Four points on the frame of a 550 kg driverless carrier let it be hoisted empty, or towed when it has broken down.

- Each point sits on a corner post, on the face that looks along the vehicle to its middle: 38.1 mm square steel tube with 6.35 mm corner radii, so the flat is 25.4 mm wide.
- A 28 mm round bar is pushed across the vehicle through the left and right points of a pair. It must clear the post's face by at least 15 mm.
- Two of the four points may have to carry the whole vehicle: 2.7 kN each, upward.
- Towing with a locked wheel pulls with up to 2.4 kN along the vehicle.
- Fitters reach past it, so no sharp outer corners.
- Yearly need: 100.

A flat plate standing on edge on the post does the whole job. It is laser cut from 6.35 mm S235, which welds to the post and fits inside its 25.4 mm flat with room for a fillet each side.

The plate is 70 × 70 mm. The 30 mm hole passes the 28 mm bar, and its centre is 35 mm out, so 20 mm of steel is left between hole and post, and as much above, below and outside.

Hoisting bends the plate at its root: 2,700 N × 35 mm over a section modulus of 5,190 mm³ is 18 MPa. Towing pulls on 40 × 6.35 mm beside the hole, about 9 MPa. The thickness is therefore generous for strength; it gives a sound weld and a broad edge for the bar. The two outer corners are rounded to 30 mm.

The part in build123d (millimetres):

```python
"""Lifting eye. The origin is on the post's face."""

from build123d import *

T_LUG = 6.35
EYE = (70, 70)
EYE_HOLE = 30
UP = (0, 0, 1)


def facing(point, way, across=None):
    """A place whose z axis points that way."""
    return Plane(point, x_dir=across, z_dir=way).location


def outline(points, plane=Plane.XY):
    with BuildSketch(plane) as sketch:
        with BuildLine():
            Polyline(*points, close=True)
        make_face()
    return sketch.sketch


def drill(points, way, d, depth, blind=False):
    """Holes that open that way; a blind one ends in the drill's point."""
    tip = [(0, -depth - 0.3 * d * blind)]
    cutter = outline([(0, 0), (d / 2, 0), (d / 2, -depth), *tip], Plane.XZ)
    with Locations(*[facing(p, way) for p in points]):
        add(Solid.revolve(cutter.face(), 360, Axis.Z), mode=Mode.SUBTRACT)


with BuildPart() as eye:
    with BuildSketch():
        Rectangle(*EYE, align=(Align.MIN, Align.CENTER))
        fillet(vertices().group_by(Axis.X)[-1], EYE_HOLE)
    extrude(amount=T_LUG / 2, both=True)
    drill([(EYE[0] - EYE[1] / 2, 0, T_LUG / 2)], UP, EYE_HOLE, T_LUG)

result = eye.part
```
